A drone motor's shaft runs in two ball bearings, and one end screw clamps their inner rings together. Something must keep the rings apart and pass the clamping force.

- Shaft: 12 mm, passing through; the part is slipped on by hand.
- Inner rings: 12 mm bore, 15.8 mm outside, with 9.5 mm between their faces.
- The surrounding fixed bore is 21 mm.
- Clamping force: about 3 kN, from an M5 screw at 3 N·m.
- It spins with the shaft at up to 4,400 rpm.
- The faces must be square to the bore, or the bearings tilt.
- 3,000 a year.

The part is a plain ring, and its two faces matter most. Turning from 6061 bar makes it quickly: faced, drilled and parted a little long, then gripped by its outside and faced to length. A parting tool leaves a burr and a face that isn't true enough to seat a bearing, so the second face needs that cut too.

- Length is 9.5 mm, set by the rings.
- The 12.1 mm bore slips over the shaft. The rings and not the spacer centre the shaft, so a closer fit would gain nothing.
- The outside is 15 mm. It stays within the inner rings' 15.8 mm, so it can't touch the bearings' seals, and it clears the fixed bore by 3 mm all round.
- Its section is 62 mm², so 3 kN gives 49 MPa. That is low enough for 6061, and steel isn't needed.

The model, in build123d:

```python
"""Bearing spacer."""

from build123d import *

UP = (Align.CENTER, Align.CENTER, Align.MIN)
PITCH = {3: 0.5, 4: 0.7, 5: 0.8, 6: 1}  # ISO metric coarse
BEARING_W = 6
BEARING_ZS = (45.5, 61)
BEARING_SPACER_D, BEARING_SPACER_BORE, BEARING_SPACER_Z = 15, 12.1, BEARING_ZS[0] + BEARING_W


def drill(bores):
    for b in bores:
        with Locations(Plane(b.at, z_dir=b.along)):
            Cylinder(b.d / 2, b.depth, align=UP, mode=Mode.SUBTRACT)
            if b.kind == "blind":
                Cylinder((b.d - PITCH[b.d]) / 2, b.depth + 2 * PITCH[b.d], align=UP, mode=Mode.SUBTRACT)


d = BEARING_SPACER_D
wall = (BEARING_SPACER_D - BEARING_SPACER_BORE) / 2
start = BEARING_SPACER_Z
length = BEARING_ZS[1] - BEARING_SPACER_Z
bores = []
lead_in = 0.0

with BuildPart() as piece:
    with BuildSketch(Plane.XY.offset(start)):
        Circle(d / 2)
        Circle(d / 2 - wall, mode=Mode.SUBTRACT)
    extrude(amount=length)
    if lead_in:
        chamfer(piece.edges().filter_by(GeomType.CIRCLE).group_by(SortBy.RADIUS)[-1], lead_in)
    drill(bores)

result = piece.part
```
